Two steel rollers, 5 mm across and 12 long, stand side by side with a thin wedge between them, and this part keeps them upright and in line as they roll 4 mm back and forth. Taking the roller axes and their lower ends as datum, the rollers bear on two flat faces at least 11.56 mm apart, which they must touch freely; a fork, its inner corners rounded to 0.38 mm, allows heights from −2.05 to 12.05; and the surrounding round chamber, 17 mm across, has its cross axis at height 5 and between 2 mm ahead of and 2 mm behind the rollers. The wedge's neck, 2.5 mm high at mid-height 6 and up to 2.2 thick, runs out to the rear, to a piston that comes up to 6 mm behind the axes when closed, and at full release its taller blade's shoulder comes 4.6 mm behind the axes and must pull this part home. It carries no clamping load, lives in grease and is needed 4,000 times a year.

No clamping force passes through the cage, and it slides on steel, so acetal suits it. At 4,000 a year it is moulded. Every room opens upward with half a degree of draft, so a plain two-part tool will do.

The block is 11.4 mm wide, less than the smallest gap between the faces, so the rollers touch first. Both stand on a 2 mm base in a room with 0.08 mm of play on each side. The side openings are 4 mm wide at the base: the 5 mm rollers bulge through to roll on the faces but can't fall out.

A 3 mm slot takes the wedge. At the rear a lug, 1.1 mm thick and with its top at height 3.7, lets the neck pass above it but catches the blade's shoulder. The cut below it breaks into the slot's floor, so the lug is a bar between the side walls, 2.8 mm high at its front.

The lower corners are cut back so that the base clears the round chamber at both ends of its travel.

The model, in build123d:

```python
"""Cage. Both rollers stand on its base (z = 0), shut in by its lips, with the wedge between them. It slides between the two flat faces."""

from math import radians, tan
from build123d import *

EDGE = 0.3
BORE_DEEP = 18.5
JAW_X = 28.5
STROKE = 8
TEE_FLOOR = 3
SLOPE = 0.06
ROLLER_D = 5
WEDGE_L = 13.5
WEDGE_T = 1.8
BLADE_L = 5.1
JAW_TRAVEL = STROKE / 2 * SLOPE
WEDGE_X = BORE_DEEP + TEE_FLOOR
ROLLER_X = JAW_X + STROKE / 4
CAGE_W, CAGE_H, CAGE_BASE, CAGE_FRONT, CAGE_SOLE = 11.4, 7.5, 2, 3.9, 2.6
CAGE_SLOT, CAGE_LIPS, CAGE_PLAY, DRAFT = 3, 4, 0.08, 0.5
LUG_T, LUG_H, TAIL_Z = 1.2, 3.7, 2.5
LUG_X = WEDGE_X + WEDGE_L - BLADE_L - ROLLER_X - STROKE / 2 - CAGE_PLAY


def cage_block():
    """The cage's outside. Its lower corners are cut back to clear the round chamber at both ends of its travel."""
    tail = LUG_X - LUG_T
    with BuildPart() as block:
        with BuildSketch(Plane.XY.offset(CAGE_H)), Locations((tail, 0)):
            Rectangle(CAGE_FRONT - tail, CAGE_W, align=(Align.MIN, Align.CENTER))
        extrude(amount=-CAGE_H - CAGE_BASE, taper=DRAFT)
        chamfer(block.edges().group_by(Axis.Z)[0], EDGE)  # clear of the fork's rounded corner
        split(bisect_by=Plane((CAGE_SOLE, 0, -CAGE_BASE), z_dir=(-1, 0, 1)))
        split(bisect_by=Plane((-CAGE_SOLE, 0, -CAGE_BASE), z_dir=(CAGE_BASE + TAIL_Z, 0, -CAGE_SOLE - tail)))
    return block.part


block = cage_block()
with BuildPart() as cage:
    add(block)
    with BuildSketch():  # room for the rollers and the blade
        SlotCenterToCenter(ROLLER_D + WEDGE_T + JAW_TRAVEL, ROLLER_D + 2 * CAGE_PLAY, rotation=90)
        Rectangle(CAGE_LIPS, 2 * CAGE_W)
        with Locations((LUG_X, 0)):
            Rectangle(WEDGE_L, CAGE_SLOT, align=(Align.MIN, Align.CENTER))
    extrude(amount=CAGE_H, taper=-DRAFT, mode=Mode.SUBTRACT)
    with BuildSketch(Plane.XY.offset(LUG_H)):  # the wedge's neck passes over the lug
        Rectangle(WEDGE_L, CAGE_SLOT + 2 * LUG_H * tan(radians(DRAFT)), align=(Align.MAX, Align.CENTER))
    extrude(amount=CAGE_H, taper=-DRAFT, mode=Mode.SUBTRACT)

result = cage.part
```
